Close the rear of a small zoom lens and hold its image sensor. Datum: the lens axis, z forward; the lens tube ends at z = −13.

- Tube: radii 20.7 inside and 21.75 outside.
- Four guide rods, 2 mm, at radius 18.1 and 60°, 120°, 240°, 300°. They end at z = −13.5.
- Focus group: slides on the rods at 120° and 300°, and must stop when its rear reaches z = −8.8, against 1.2 N.
- A spring round the 60° rod, 2.9 mm outside, pushes back with up to 0.45 N from z = −11.5.
- Infrared filter: 13 × 11 × 0.5 mm.
- Sensor: 15 × 13 mm, face at z = −15, on a board with its front at z = −17. Three 1.7 mm screws at radius 13.2 and 90°, 220°, 320°, with shims of 0.1 to 0.3 mm.
- Carrier behind: four posts at radius 19.4 and 45°, 165°, 225°, 345°, each with a 2.2 mm screw that passes through this part into the tube; a 35 mm bore cuts into them from z = −14.5, 1.5 mm deep.
- Wires need a 4 mm hole at (17.5, 0.5).
- No stray light or dust. 30,000 a year.

All these seats lie along one axis, so a single moulding in black polycarbonate can carry them and stop stray light. The mould parts at the filter's seat.

The plate is 1.5 mm thick. Four short arcs in front enter the tube, and four behind, on a 34.9 mm circle, enter the carrier's bore.

The rods sit in blind holes that leave 0.8 mm of floor. Bosses round the two focus rods rise to z = −8.8 and are the focus stop. Those round the zoom rods end at z = −11.5, and the one at 60° seats the spring.

The filter lies in a 0.3 mm recess over an 11 × 9 mm window. Three posts reach back to z = −16.8, which leaves 0.2 mm for the middle shim; thinner or thicker ones square the sensor. Between sensor and plate 0.5 mm remains, enough for a squeezed foam gasket against dust.

Sixteen 0.35 mm wires fill only 1.5 of the wire hole's 12.6 mm², and the rest would let light and dust into the lens. Once they are through, and before the carrier goes on, it is filled from behind with soft black silicone paste. An alkoxy-curing, low-volatile grade neither attacks the polycarbonate nor fogs the glass.

The model, in CadQuery:

```python
"""Lens back plate. Closes the lens, and carries the infrared filter and the sensor board"""

import math
import cadquery as cq

DRAFT = 1  # mouldings
PILOTS = {1.7: 1.35, 2.2: 1.75}  # for thread-forming screws
BOARD = 1.0  # thickness of the small boards
BARREL_R = 22
BARREL_WALL = 1.3
BACK_PLATE_Z = (-14.5, -13)
SENSOR_BOARD_Z = -18
ZOOM_RODS, FOCUS_RODS, ROD_Z = (18.1, (60, 240)), (18.1, (300, 120)), (-13.5, 28.5)  # the first rod of each pair guides a sleeve, the second a fork
ROD_D = 2
ROD_POST = 4.05
FOCUS_Z = (-8.4, 7.6)
FOCUS_RANGE = (-0.4, 6.5)
CRADLE_SCREWS = (19.4, (45, 165, 225, 345))
SENSOR_SCREWS = (13.2, (90, 220, 320))
FILTER_SIZE = (13, 11, 0.5)
SENSOR_SHIM = 0.2
LENS_PILOT, LENS_PILOT_PLAY = (35, 1.1), 0.1  # four arcs behind the back plate, which enter a bore between the cradle's posts: diameter and height
FILTER_SEAT = BACK_PLATE_Z[1] - 0.3
LEAD_WAY, LEAD_WAY_D = (17.5, 0.5), 4  # x, y: the lens leads pass the plates here


def slope(degrees):
    return math.tan(math.radians(degrees))


def polar(radius, degrees):
    return radius * math.cos(math.radians(degrees)), radius * math.sin(math.radians(degrees))


def around(radius, angles):
    return [polar(radius, a) for a in angles]


def turned(*points, start=0, arc=360):
    """Revolves (radius, z) points about the z axis."""
    return (
        cq.Workplane("XZ")
        .polyline(points)
        .close()
        .revolve(arc, (0, 0, 0), (0, 1, 0))
        .rotate((0, 0, 0), (0, 0, 1), start)
    )


def posts(places, d, root, tip, draft):
    """Round posts; d holds at the tip."""
    height = abs(tip - root)
    way = cq.Vector(0, 0, math.copysign(1, tip - root))
    post = cq.Solid.makeCone(d / 2 + height * slope(draft), d / 2, height, cq.Vector(0, 0, 0), way)
    return (
        cq.Workplane("XY", origin=(0, 0, root))
        .pushPoints(places)
        .eachpoint(lambda loc: post.moved(loc), True)
    )


ROD_PLACES = around(*ZOOM_RODS) + around(*FOCUS_RODS)
ZOOM_SPRING_SEAT = BACK_PLATE_Z[1] + 1.5

rear, front = BACK_PLATE_Z
length, width, _ = FILTER_SIZE

plate = cq.Workplane("XY", origin=(0, 0, rear)).circle(BARREL_R - 0.2).extrude(front - rear)

inner, outer = BARREL_R - BARREL_WALL - 1.1, BARREL_R - BARREL_WALL - 0.1
for angle in (20, 200, 105, 285):
    plate = plate.union(
        turned((inner, front), (outer, front), (outer, front + 1.2), (inner, front + 1.2), start=angle - 6, arc=12)
    )

pilot, tip = (LENS_PILOT[0] - LENS_PILOT_PLAY) / 2, rear - LENS_PILOT[1]
for angle in CRADLE_SCREWS[1]:
    plate = plate.union(
        turned(
            (pilot, rear), (pilot, tip + 0.3), (pilot - 0.3, tip), (pilot - 1.1, tip), (pilot - 1.15, rear),
            start=angle - 6, arc=12,
        )
    )

plate = (
    plate
    .union(posts(around(*ZOOM_RODS), ROD_POST, front, ZOOM_SPRING_SEAT, DRAFT))
    .union(posts(around(*FOCUS_RODS), ROD_POST, front, FOCUS_Z[0] + FOCUS_RANGE[0], DRAFT))
    .union(posts(around(*SENSOR_SCREWS), 3.6, rear, SENSOR_BOARD_Z + BOARD + SENSOR_SHIM, DRAFT))
)

# blind holes for the rods
plate = (
    plate.copyWorkplane(cq.Workplane("XY", origin=(0, 0, FOCUS_Z[0])))
    .pushPoints(ROD_PLACES)
    .hole(ROD_D, FOCUS_Z[0] - (ROD_Z[0] - 0.2))
)

# screw holes, the filter's seat and window, and the way for the leads
plate = (
    plate.copyWorkplane(cq.Workplane("XY", origin=(0, 0, front)))
    .pushPoints(around(*SENSOR_SCREWS))
    .hole(PILOTS[1.7])
    .moveTo(0, 0)
    .rect(length + 0.2, width + 0.2)
    .cutBlind(FILTER_SEAT - front)
    .moveTo(0, 0)
    .rect(length - 2, width - 2)
    .cutThruAll()
    .pushPoints(around(*CRADLE_SCREWS))
    .hole(2.4)
    .pushPoints([LEAD_WAY])
    .hole(LEAD_WAY_D)  # filled with black silicone once the wires are through
)

result = plate
```
